A blue line of light round a robot's waist shows people that it is at work. The band carries the light strips and fills the joint between the lower body and the deck.

Datum: the body's centre line, x forward from the tower's axis, and the top of the frame plate.

- The body is 440 mm wide, from x = -260 to 360, with its nose bowed at R950 and corners of R24. The band is flush with it.
- The deck's rim begins 12.5 mm above the plate.
- Inside, deck supports begin 15 mm from the body's side.
- The plate has M3 threads at (-250, ±150), (-170, ±210), (110, ±210) and (343, ±110).
- One LED strip a side: 533 × 10 mm, 3 mm thick with its LEDs, centred at x = 43, with its LEDs facing outward; its lead must reach the inside at x = 276.
- Wiped with disinfectant.
- 300 robots a year.

A laser cuts acrylic with a clean edge, so the band is acrylic, 12 mm thick to fill the joint and leave 0.5 mm under the deck. The shape is flat, so a laser cuts it without a tool.

A whole ring would waste the sheet inside it. Split along the centre line, the halves nest in one another. The outline is symmetrical, so the second half is the first turned over, and 600 equal pieces serve 300 robots.

The band reaches 14 mm in from the body's side, just short of the deck supports. A recess 3 mm deep runs round its whole outer edge and takes the strip flush, so the acrylic itself is 11 mm wide. The recess runs through the full thickness, so the laser cuts it with the outline. A 4.5 mm cross hole at x = 276, drilled after the laser cutting, passes the lead.

A strip of 533 mm lights only the sides: the LEDs face outward, hardly any of their light enters the acrylic, and nose and tail would stay dark. So the recess is about 1010 mm long in each half, and the strip's designer is asked for a strip of 999 mm with 30 LEDs. It must bend round corners of R21, and it takes nearly twice the current. Its lead comes off between the eighth and the ninth LED from the nose; that leaves about 3 mm of the recess free at the nose and 8 mm at the tail.

Four 3.9 mm holes in each half match the plate's M3 threads, with play for a long plastic piece. Behind the recess, at least 5 mm of acrylic remains outside the holes. On the inside it is 2 mm, and only 1.5 mm at the nose.

Laser cutting leaves stress in the edges, and alcohol in a disinfectant then cracks them, soonest at these thin walls. So each half is annealed after drilling, for 4 hours at 80 °C, and cooled slowly. The screws are tightened only lightly.

The part in FreeCAD (millimetres):

```python
"""Light band. One half; the other is the same piece turned over."""

import math
import FreeCAD as App
import Part
from FreeCAD import Vector

UP = Vector(0, 0, 1)
CLEAR = {3: 3.4, 4: 4.5, 5: 5.5, 6: 6.6, 8: 9}
WIDTH, NOSE, TAIL, NOSE_R, CORNER_R = 440, 360, -260, 950, 24
SEAM = 0.5
BAND_H, BAND_W, BAND_HOLE = 12, 14, 3.9
BAND_SCREWS = [(-250, 150), (-170, 210), (110, 210), (343, 110)]
REBATE = 3
STRIP_LEAD_X = 276


def plan(inset=0.0):
    """The base seen from above: straight sides and tail, a bowed nose and round corners."""
    half, r = WIDTH / 2 - inset, NOSE_R - inset
    corner_r = max(CORNER_R - inset, 4)
    tail, nose_centre = TAIL + inset, NOSE - NOSE_R
    # centres of the round corners
    y = half - corner_r
    tail_x = tail + corner_r
    nose_x = nose_centre + math.sqrt((r - corner_r) ** 2 - y * y)
    # the nose corner meets the bow at this angle
    a = math.atan2(y, nose_x - nose_centre)
    bow_x, bow_y = nose_centre + r * math.cos(a), r * math.sin(a)
    # middles of the corner arcs
    k = corner_r * math.sqrt(0.5)
    mid = (a + math.pi / 2) / 2
    mid_x, mid_y = nose_x + corner_r * math.cos(mid), y + corner_r * math.sin(mid)

    outline = [
        Part.LineSegment(Vector(tail, y, 0), Vector(tail, -y, 0)),
        Part.Arc(Vector(tail, -y, 0), Vector(tail_x - k, -y - k, 0), Vector(tail_x, -half, 0)),
        Part.LineSegment(Vector(tail_x, -half, 0), Vector(nose_x, -half, 0)),
        Part.Arc(Vector(nose_x, -half, 0), Vector(mid_x, -mid_y, 0), Vector(bow_x, -bow_y, 0)),
        Part.Arc(Vector(bow_x, -bow_y, 0), Vector(NOSE - inset, 0, 0), Vector(bow_x, bow_y, 0)),
        Part.Arc(Vector(bow_x, bow_y, 0), Vector(mid_x, mid_y, 0), Vector(nose_x, half, 0)),
        Part.LineSegment(Vector(nose_x, half, 0), Vector(tail_x, half, 0)),
        Part.Arc(Vector(tail_x, half, 0), Vector(tail_x - k, y + k, 0), Vector(tail, y, 0)),
    ]
    return Part.Face(Part.Wire([curve.toShape() for curve in outline]))


# the strip's recess runs round the whole outer edge
band = plan(REBATE).extrude(UP * BAND_H)
band = band.cut(plan(BAND_W).extrude(UP * BAND_H))
band = band.common(Part.makeBox(NOSE - TAIL, WIDTH / 2, BAND_H, Vector(TAIL, SEAM / 2, 0)))

holes = [Part.makeCylinder(BAND_HOLE / 2, BAND_H, Vector(x, y, 0)) for x, y in BAND_SCREWS]
# for the strip's lead; drilled before annealing
holes.append(
    Part.makeCylinder(
        CLEAR[4] / 2,
        BAND_W + 2,
        Vector(STRIP_LEAD_X, WIDTH / 2 - BAND_W - 1, BAND_H / 2),
        Vector(0, 1, 0),
    )
)
band = band.cut(holes)

result = band
Part.show(result)
```
